This is the centre body of a hand-launched flying wing that lands on its belly; 200 are needed a year, and it should be as light as possible. Measured aft from the nose and up from the wing datum, it must hold a glued carbon frame (8 mm cross tubes at 232 and 385 mm, 6 mm longerons 17 mm either side of centre from 227 to 501 mm), a retracting camera unit 115 mm across at 165 mm that rises to 41.5 mm at its sides, a battery tray 158 x 75 mm centred at 294 mm with its underside at 3 mm, and a 42 mm round motor mount from 484 mm on an axis 17 mm up. From above it also takes the deck round the battery tray (174 mm wide, from 249 to 421 mm), with circuit boards under it behind the battery, the nose tray (48 mm wide, from 115 to 230 mm), the airspeed tube's foot at 89 mm and an elevon servo on each side (83 mm out at 417 mm). From below it takes the belly shell (134 mm wide, from 15 to 503 mm), the motor's circuit board (43 x 61 mm at 443 mm), a ground sensor (17 x 28 mm, 89 mm to the right at 294 mm) and two brass balance weights (13 mm thick, 11 mm either side of centre at 27 mm). Each wing meets it on a plane through a point 129 mm out and 432 mm aft, swept 12 degrees, and brings about 5 N m of bending into the frame's sockets, whose spring detents must be fitted from below.

The frame can take the wing bending, so the body only has to give shape, hold equipment and absorb knocks. I mould it in foam round the finished frame, which avoids cutting and gluing channels for the tubes.

The mould parts along the wing's chord surface, so the equipment's pockets open up or down. Most pockets widen by 1.5 degrees and round ones by 1.2 degrees to release. The camera well is 118 mm across at its roof, which leaves 1.5 mm round the unit. The battery bay's floor lies at 3 mm, directly under the tray.

Solid foam would be heavy, so two hollows enter from each wing joint, to 107 and 89 mm from the centreline. They open where the wings cover them. Four 6 mm holes in the underside lead to the sockets, so the detents can go in after moulding.

The model, in build123d:

```python
"""Body. x runs to the right wing, y forward, and z up from the wing datum.
The code places things from the nose, but the finished solid's origin lies 364 mm aft of it, at half the longerons' length."""

import math
from bisect import bisect
from functools import cache
from build123d import *

SIDES = (1, -1)  # right, left
FUSELAGE = [(-520, 90, 0, 0, 2.2, 1), (-485, 100, 8, 4, 2.2, 1), (-450, 110, 17, 10, 2.6, 1), (-416, 118, 28, 16, 3.2, 1), (-380, 123, 40, 21, 3.6, 1), (-341, 126, 53, 24, 3.7, 1),
            (-300, 126, 61, 26, 3.6, 1), (-250, 123, 65, 27, 3.3, 0.95), (-200, 115, 66, 28, 2.5, 0.8), (-175, 110, 66, 28, 2.3, 0.68), (-160, 105, 66, 28, 2.2, 0.6), (-140, 94, 65, 28, 2.2, 0.53),
            (-100, 79, 61, 27, 2.3, 0.5), (-60, 63, 53, 25, 2.2, 0.5), (-40, 53, 45, 23, 2.1, 0.5), (-20, 37.5, 32, 18, 2, 0.5), (0, 0, 0, 0, 2, 0.5)]
WING_PLAN = [(0, -108, -515, -3.5, 6), (20, -119, -515, -3, 6), (70, -144.5, -506, -2.5, 6), (105, -163, -499, -2.5, 6), (130, -176, -503, -3, 5.5), (200, -212, -518, -5.5, 3),
             (400, -316, -561.5, -13, -4.5), (445, -339, -571.5, -15, -6), (480, -361, -579.5, -16.5, -7.5), (520, -399, -591, -18, -10), (550, -430, -600, -19, -12)]
THICK, CAMBER, EDGE = 0.09, 0.016, 1.5  # of the chord; half of the trailing edge's thickness
BLEND = 3  # the higher, the tighter the fillet between fuselage and wing
BODY_STATIONS = range(-192, 193, 6)


def between(table, at):
    """A table's row at any value of its first column, on smooth curves that never overshoot."""
    at = min(max(at, table[0][0]), table[-1][0])
    k = min(bisect([row[0] for row in table], at), len(table) - 1)
    step = table[k][0] - table[k - 1][0]
    t, row = (at - table[k - 1][0]) / step, []
    for i in range(1, len(table[0])):
        rates = [(table[j][i] - table[j - 1][i]) / (table[j][0] - table[j - 1][0]) for j in (max(k - 1, 1), k, min(k + 1, len(table) - 1))]
        p, q = (2 * a * b / (a + b) if a * b > 0 else 0 for a, b in zip(rates, rates[1:]))
        row.append((1 + 2 * t) * (1 - t) ** 2 * table[k - 1][i] + t * (1 - t) ** 2 * step * p + t * t * (3 - 2 * t) * table[k][i] + t * t * (t - 1) * step * q)
    return row


def fuselage(y):
    """Half width, height, depth and fullness at y. The squares are interpolated, which keeps the nose round."""
    *squares, full, flank = between([(at, w * w, h * h, d * d, *rest) for at, w, h, d, *rest in FUSELAGE], y)
    return *(math.sqrt(max(v, 0)) for v in squares), full, flank


def airfoil(s, chord, thick):
    """Height over and depth under the chord line at the share s of the chord: a four-digit thickness on a reflexed camber line."""
    s = min(max(s, 0), 1)
    half = 5 * (thick - EDGE / 2) * (0.2969 * math.sqrt(s) - 0.126 * s - 0.3516 * s ** 2 + 0.2843 * s ** 3 - 0.1036 * s ** 4) + EDGE * s
    camber = CAMBER * chord * 10 * s * (1 - s) * (0.8 - s) * (1 - s / 2)
    return half + camber, half - camber


def skin(x, y):
    """The z of the upper and of the lower surface."""
    lead, trail, z_lead, z_trail = between(WING_PLAN, abs(x))
    s = (lead - y) / (lead - trail)
    over, under = airfoil(s, lead - trail, THICK * min(lead - trail, 330))
    width, height, depth, full, flank = fuselage(y)
    out = min(abs(x) / width, 1) if width else 1
    middle = z_lead + s * (z_trail - z_lead)
    join = lambda a, b: (abs(a) ** BLEND + b ** BLEND) ** (1 / BLEND)
    return middle + join(over, height * (1 - out ** full) ** flank), middle - join(under, depth * (1 - out ** (1 + 2 * flank)) ** flank)


def leading_edge(x):
    """The y of the outline's front at x, on the nose or on the wing."""
    front, back = 0, between(WING_PLAN, abs(x))[0]
    for _ in range(40):
        y = (front + back) / 2
        front, back = (front, y) if fuselage(y)[0] > abs(x) else (y, back)
    return front


def shares(count):
    """Places along a chord, close together at the nose."""
    return [(1 - math.cos(2.4 * k / count)) / (1 - math.cos(2.4)) for k in range(count + 1)]


def station(x, count):
    """The points round a section of the skin, from the upper trailing edge over the nose to the lower."""
    lead, trail = leading_edge(x), between(WING_PLAN, abs(x))[1]
    heights = [(y := lead + s * (trail - lead), *skin(x, y)) for s in shares(count)]
    return [(x, y, top) for y, top, _ in heights[::-1]] + [(x, y, bottom) for y, _, bottom in heights[1:]]


def closed(points):
    return Wire([Edge.make_spline(points, parameters=list(range(len(points)))), Edge.make_line(points[-1], points[0])])


@cache
def body_skin():
    return Solid.make_loft([closed(station(x, 26)) for x in BODY_STATIONS])


SWEEP, DROOP, HINGE_ROOT = 12, 2.2, (129, -432, 10.8)
WING = Pos(HINGE_ROOT) * Rot(0, 0, -SWEEP) * Rot(0, DROOP, 0)
RODS = [(40, -5.3, 300), (196, -12, 60)]  # rear, front: y, z and length in the wing
DETENT, DETENT_HOLE = 19, 6  # the detent lies inboard of the joint, over a hole in the underside
TIP_D = 8
PLUNGER_L = 6
PLUNGER_FACE = TIP_D / 2 + 0.4
ELBOW = 40
SLEEVE = 22
SOCKET_WALL = 2.2
CORE_DRAFT = 0.55
BODY_CORES = [((-312, -6.4, 13.7), (-252, -7, 10.7), 107), ((-373, -4, 11.4), (-317, -6.2, 13.7), 89)]  # y, floor and roof of the rear and of the front edge; x of the inner end
WEIGHT_AT, WEIGHT_D, WEIGHT_L = (11, -27, -15), 13, 30  # two brass slugs bring the balance point 12 ahead of the neutral point
CROSS_D = 8
CROSS_SHORT = 5
LONGERON_D, LONGERON_X, LONGERON_FROM, LONGERON_TO, LONGERON_DROP = 6, 17, -501, -227, 9
FRAME_MIDDLE = Vector(0, (LONGERON_FROM + LONGERON_TO) / 2, 0)  # the body's zero: its foam shrinks onto the frame
TAIL_SLEEVE = (-477, -422)
ELBOWS = [(WING * Pos(-ELBOW, y, z)).position for y, z, _ in RODS]
BELLY_TILT = math.degrees(math.atan2(ELBOWS[0].Z - ELBOWS[1].Z, ELBOWS[1].Y - ELBOWS[0].Y))
BELLY = Pos(0, 0, ELBOWS[1].Z + ELBOWS[1].Y * math.tan(math.radians(BELLY_TILT)) - LONGERON_DROP / math.cos(math.radians(BELLY_TILT))) * Rot(-BELLY_TILT, 0, 0)
NODE_Y = [(BELLY.inverse() * Pos(elbow)).position.Y for elbow in ELBOWS]
HULL = [(-520, 21, 14, 3.4), (-503, 25, 17, 3.4), (-460, 36, 23, 3.4), (-410, 49, 30, 3.4), (-335, 60, 37, 3.4), (-285, 64, 39.5, 3.3), (-240, 66, 40, 3.1), (-200, 67, 39, 2.8),
        (-165, 67, 37, 2.6), (-125, 63, 33, 2.5), (-85, 53, 26, 2.4), (-60, 44, 20, 2.4), (-40, 34, 13.5, 2.4), (-25, 22, 8, 2.4), (-15, 8, 4.5, 2.4)]
HULL_WALL = 1
POST_Y, TAIL_POST_Y, POST_D, POST_L = (-36, -72, -256), -479, 7, 44  # the belly's screws
CHANNEL_X = 32
GRIP_AT, GRIP_W, GRIP_L, GRIP_TOP = (89, -294), 27, 38, -7  # the ground sensor's recess
SENSOR = (17, 28, 22)
DECK_RIM = [(72, -249), (87, -264), (87, -316), (79, -342), (77, -372), (66, -392), (54, -410), (35, -421)]
LID = [(69, -254), (82, -267), (82, -314), (78, -328), (71, -334)]
BAY = [(68, -256), (80.5, -268), (80.5, -318), (74, -342), (72, -372)]
BAY_REAR = [(71, -366), (71, -373), (61, -390), (51, -406), (33, -417)]
BAY_FLOOR = 3
BAY_STEP = 13.5
PANEL_T = 1.5
WALL = 1.2
SEAL_T = 4
STACK_X = 33
STACK_ACCESS = (-388.5, 9, 20)  # y and size of the shafts, beside the rear cross tube, through which a straight driver reaches the rear stack screws
NOSE_PANEL = [(15, -115), (24, -124), (24, -222), (16, -230)]
TRAY_INSET = 3.5
PITOT_Y = -89
FOOT = (14, 50)
NOSE_SEAL_T = 0.6
NOSE_LEAD_WAY, NOSE_LEAD_TOP = (-19.5, -214.5, 7, 10), 54
SERVO_POSTS, SERVO_POST_L = [(101, -413.3, 15), (75, -432, 18.4)], 16.5  # their tops, on the aircraft
SERVO_PATCH = [(65.5, -393), (90, -392), (100, -397), (110, -410), (113, -418), (130.4, -425), (127.4, -439), (105, -437), (100, -439), (70, -436), (63, -430), (57, -406)]
SERVO_POCKET = [(65, -396), (88, -396), (98, -401), (102, -416), (133, -427.5), (131, -438), (98, -434.5), (70, -433), (65, -428), (60, -407), (53, -402), (59, -391)]
THRUST_Z = 17
MOUNT_D = 42
MOUNT_FROM = -484
SPINE = [(-412, 3, 22), (-424, 10, 30), (-436, 15, 34), (-448, 18.5, 36), (-460, 20.5, 37.3), (-472, 21, 38), (MOUNT_FROM, 21, 38)]  # y, half width, top
EAR_AT, EAR_Z = (29, -497), (3.4, 12.2)
ESC_Y = -442.5
ESC_Z = -9.5
ESC_HOLES = [(x, y) for x in (-LONGERON_X, LONGERON_X) for y in (-24.5, 15.5)]
TAIL_BAY = (0, -443, 22, 48, 16)  # air over the motor board's capacitors: middle, size and roof
GIMBAL_Y = -165
WELL_R, WELL_TOP = 59, 45.5


def rod(d, a, b):
    a, b = Vector(a), Vector(b)
    return Solid.make_cylinder(d / 2, (b - a).length, Plane(a, z_dir=b - a))


def block(xs, ys, zs):
    return Solid.make_box(max(xs) - min(xs), max(ys) - min(ys), max(zs) - min(zs), Plane((min(xs), min(ys), min(zs))))


def both(half):
    """A symmetric outline from its right half."""
    return [*half, *((-x, y) for x, y in half[::-1])]


def flat(points, r=0, grow=0):
    """A face in XY with rounded corners, grown or shrunk all round."""
    turn = sum(a[0] * b[1] - a[1] * b[0] for a, b in zip(points, points[1:] + points[:1]))
    wire = Wire.make_polygon(points if turn > 0 else points[::-1])
    face = Face(wire.offset_2d(grow, kind=Kind.INTERSECTION) if grow else wire)
    face = face if face.normal_at().Z > 0 else -face
    return face.fillet_2d(r, face.vertices()) if r else face


def oblong(x, y, w, l):
    return [(x + w / 2, y + l / 2), (x - w / 2, y + l / 2), (x - w / 2, y - l / 2), (x + w / 2, y - l / 2)]


def prism(face, z0, z1):
    return Solid.extrude(Pos(0, 0, z0) * face, (0, 0, z1 - z0))


def pocket(points, floor, mouth, r=3):
    """A pocket of a foam moulding, which widens by 1.5 degrees from its floor."""
    grow = abs(mouth - floor) * math.tan(math.radians(1.5))
    return Solid.make_loft([(Pos(0, 0, z) * flat(points, r + g, g)).outer_wire() for z, g in ((floor, 0), (mouth, grow))], ruled=True)


def pin(d, at, floor, mouth):
    """A round pocket of a foam moulding."""
    return Solid.make_cone(d / 2, d / 2 + abs(mouth - floor) * math.tan(math.radians(1.2)), abs(mouth - floor), Plane((*at, floor), z_dir=(0, 0, mouth - floor)))


def layer(face, low, high):
    """What lies over an outline between two heights from the upper skin."""
    top = max((max(body_skin().faces(), key=lambda f: f.area) & prism(face, 7, 90)).faces(), key=lambda f: f.area)
    return Solid.extrude(Pos(0, 0, low) * top, (0, 0, high - low))


def turned(profile):
    """A solid about z from its (radius, z) outline."""
    return Solid.revolve(Face(Wire.make_polygon([(r, 0, z) for r, z in profile])), 360, Axis.Z)


def left(shape):
    return shape.mirror(Plane.YZ)


def sided(side, shape):
    return shape if side > 0 else left(shape)


def one(part):
    """The piece without the crumbs that a cut leaves."""
    return max(part.solids(), key=lambda s: s.volume)


TAPER = math.tan(math.radians(CORE_DRAFT))


def toward_middle(length):
    """The point so far along the cross tube from a socket's elbow, in the socket's frame."""
    return Vector(-ELBOW, 0, 0) + (WING.inverse() * Pos(Vector(HINGE_ROOT) - Vector(length, 0, 0))).position


@cache
def socket_outside(past=0):
    with BuildPart() as socket:
        add(Solid.make_cylinder(TIP_D / 2 + SOCKET_WALL, ELBOW + past, Plane((past, 0, 0), x_dir=(0, 0, 1), z_dir=(-1, 0, 0))))
        add(rod(CROSS_D + 5.4, toward_middle(-3), toward_middle(SLEEVE)))
        add(block((-DETENT - 4, -DETENT + 4), (-3.8, 3.8), (-PLUNGER_FACE - PLUNGER_L, 0)))
    return socket.part


def socket_place(side, y, z):
    return Pos(side * HINGE_ROOT[0], *HINGE_ROOT[1:]) * Rot(0, 0, -side * SWEEP) * Rot(0, side * DROOP, 0) * Pos(0, y, z)


DETENT_MOUTHS = [socket_place(side, y, z) * Pos(-side * DETENT, 0, -PLUNGER_FACE - PLUNGER_L) for side in SIDES for y, z, _ in RODS]


@cache
def node_outside():
    with BuildPart() as node:
        add(rod(LONGERON_D + 3, (0, -9, 0), (0, 5, 0)))
        add(rod(CROSS_D + 3, (-6, 0, LONGERON_DROP), (6, 0, LONGERON_DROP)))
        add(block((-3.5, 3.5), (-4, 4), (0, LONGERON_DROP)))
    return node.part


NODES = [BELLY * Pos(side * LONGERON_X, y, 0) for y in NODE_Y for side in SIDES]


def post_end(y):
    """Where a post meets the inside of the belly shell, under the belly's plane."""
    return HULL_WALL + 0.35 - min(hull_row(y + dy)[1] for dy in (-2.2, 2.2))


@cache
def tail_outside():
    with BuildPart() as node:
        with Locations(BELLY):
            add([rod(LONGERON_D + 3, (side * LONGERON_X, TAIL_SLEEVE[1], 0), (side * LONGERON_X, TAIL_SLEEVE[0], 0)) for side in SIDES])
            add(prism(flat(both([(22, -472), (30, -482), (31.5, EAR_AT[1] - 1), (26, EAR_AT[1] - 1), (24, -482.5)])), 0.2, 3.6))
            add([rod(5.5, (x, ESC_Y + y, 0), (x, ESC_Y + y, ESC_Z)) for x, y in ESC_HOLES])
            add(Pos(0, TAIL_POST_Y, post_end(TAIL_POST_Y)) * turned([(0, 0), (2.2, 0), (2.9, 2), (2.9, 1 - post_end(TAIL_POST_Y)), (0, 1 - post_end(TAIL_POST_Y))]))
        add([rod(7.5, (side * EAR_AT[0], EAR_AT[1], EAR_Z[0]), (side * EAR_AT[0], EAR_AT[1], EAR_Z[1])) for side in SIDES])
    return node.part


@cache
def frame_outside():
    """The room that the glued frame takes in the body's foam."""
    parts = [sided(side, WING * Pos(0, y, z) * socket_outside(3)) for y, z, _ in RODS for side in SIDES]
    parts += [rod(CROSS_D, (e.X - CROSS_SHORT, e.Y, e.Z), (CROSS_SHORT - e.X, e.Y, e.Z)) for e in ELBOWS]
    parts += [BELLY * rod(LONGERON_D, (side * LONGERON_X, LONGERON_FROM, 0), (side * LONGERON_X, LONGERON_TO, 0)) for side in SIDES]
    return tail_outside().fuse(*parts, *(place * node_outside() for place in NODES))


def hull_row(y):
    square, depth, full = between([(at, w * w, d, n) for at, w, d, n in HULL], y)
    return math.sqrt(square), depth, full


HULL_STATIONS = [HULL[-1][0] + (HULL[0][0] - HULL[-1][0]) * (1 - math.cos(math.pi * k / 44)) for k in range(23)]


@cache
def spine():
    sections = []
    for y, half, top in SPINE:
        shoulder = max(top - half, THRUST_Z)
        points = [(half * math.cos(math.pi * k / 10), y, shoulder + (top - shoulder) * math.sin(math.pi * k / 10)) for k in range(11)]
        feet = [points[-1], (-half - 0.4, y, 7.5), (half + 0.4, y, 7.5), points[0]]
        sections.append(Wire([Edge.make_spline(points, parameters=list(range(11))), *(Edge.make_line(a, b) for a, b in zip(feet, feet[1:]))]))
    return Solid.make_loft(sections)


@cache
def upper_pockets():
    """All that the upper half of the mould sinks into the body."""
    servo = [layer(flat(SERVO_PATCH, 1.5, 0.2), -WALL, 4), pocket(SERVO_POCKET[:9] + [(62.5, -412)], 4, 45, r=1.5), pocket([(67, -397), (67, -412), (53, -403), (59, -391.5)], BAY_STEP + 1, 45, r=1.5)]
    return [layer(flat(both(DECK_RIM), 3, 0.2), -PANEL_T, 4), layer(flat(both(LID), 3, 2), -PANEL_T - SEAL_T - WALL - 0.3, 5), pocket(both(BAY), BAY_FLOOR, 70), pocket(both(BAY_REAR), BAY_STEP, 60),
            *(pocket(oblong(side * 36, -340, 24, 52), -12, 8) for side in SIDES), *servo, *map(left, servo), pocket([(70, -338), (77, -338), (84, -316), (84, -303), (70, -303)], 8, 60, r=1.5),
            layer(flat(both(NOSE_PANEL), 3, 0.2), -2 * WALL - NOSE_SEAL_T, 4), prism(flat(both(NOSE_PANEL), 2, WALL + 0.3 - TRAY_INSET), 60, 70), pocket(tray_outline(), WELL_TOP - 2, 70, r=2),
            pocket(oblong(0, PITOT_Y - 4, FOOT[0] + 0.6, FOOT[1] + 12), 35, 66, r=5),
            pocket(oblong(0, MOUNT_FROM - 30, MOUNT_D + 0.3, 59.5), -4, 42, r=0.5), *stack_shafts(BAY_STEP + 1)]


def stack_shafts(mouth):
    """From the cross tube's middle up or down."""
    return [pocket(oblong(side * STACK_X, *STACK_ACCESS), ELBOWS[0].Z, mouth, r=2) for side in SIDES]


def servo_post_holes():
    return [pocket(oblong(side * x, y, POST_D + 0.1, POST_D + 0.1), z - SERVO_POST_L, z + 6, r=3) for side in SIDES for x, y, z in SERVO_POSTS]


def tray_outline():
    return [(v.X, v.Y) for v in flat(both(NOSE_PANEL), 0, WALL + 0.1 - TRAY_INSET).outer_wire().order_edges().vertices().sort_by(lambda v: math.atan2(v.Y + 170, v.X))]


@cache
def lower_pockets():
    """All that the lower half of the mould sinks into the body."""
    rims = []
    for z, grow in ((0, 0.3), (-24, 0.9)):
        side = [(hull_row(y)[0] + grow, y + grow * (y > -20), z) for y in HULL_STATIONS]
        other = [(-x, y, z) for x, y, _ in side]
        rims.append(Wire([Edge.make_spline(side), Edge.make_line(side[-1], other[-1]), Edge.make_spline(other[::-1]), Edge.make_line(other[0], side[0])]))
    posts = [BELLY * pin(POST_D + 0.1, (0, y), post_end(y) + POST_L, -2) for y in POST_Y]
    return [BELLY * Solid.make_loft(rims, ruled=True), pin(2 * WELL_R, (0, GIMBAL_Y), WELL_TOP, -20), *posts,
            *(pin(WEIGHT_D + 0.1, (side * WEIGHT_AT[0], WEIGHT_AT[1]), WEIGHT_AT[2] + WEIGHT_L, -20) for side in SIDES),
            *stack_shafts(-6),
            pocket(oblong(*TAIL_BAY[:4]), TAIL_BAY[4], -4),
            BELLY * pocket(both([(22.5, -471), (31, -481), (33.8, -494), (33.8, -502)]), 0.9, -8, r=1),
            pocket(oblong(-CHANNEL_X - 3, -214, 10, 21), 48.5, -14), pocket(oblong(-26, NOSE_LEAD_WAY[1], 20, 9), NOSE_LEAD_TOP, -14), pocket(oblong(*GRIP_AT, GRIP_W, GRIP_L), GRIP_TOP, -25, r=10),
            pocket(oblong(*GRIP_AT, SENSOR[0], SENSOR[1]), GRIP_TOP + SENSOR[2], GRIP_TOP - 1, r=2)]


def body_cores():
    """The hollows that open in the right wing joint."""
    def section(x, rear, front):
        corners = [(rear[0], rear[1]), (front[0], front[1]), (front[0], front[2]), (rear[0], rear[2])]
        return (Plane.YZ.offset(x) * flat(corners, 3, (x - 175) * TAPER)).outer_wire()
    return [Solid.make_loft([section(x, rear, front) for x in (175, end)], ruled=True) for rear, front, end in BODY_CORES]


@cache
def body_outside():
    with BuildPart() as body:
        add([body_skin(), spine()])
        add([sided(side, WING * block((0, 250), (-200, 400), (-90, 90))) for side in SIDES], mode=Mode.SUBTRACT)
    return one(body.part)


@cache
def make_body():
    with BuildPart() as body, Locations(-FRAME_MIDDLE):
        add(body_outside())
        add(upper_pockets(), mode=Mode.SUBTRACT)
        add(servo_post_holes(), mode=Mode.SUBTRACT)
        add(frame_outside(), mode=Mode.SUBTRACT)
        add(lower_pockets(), mode=Mode.SUBTRACT)
        add([sided(side, core) for core in body_cores() for side in SIDES], mode=Mode.SUBTRACT)
        add([place * rod(DETENT_HOLE, (0, 0, 0.4), (0, 0, -15)) for place in DETENT_MOUTHS], mode=Mode.SUBTRACT)
    return one(body.part)


result = make_body()
```
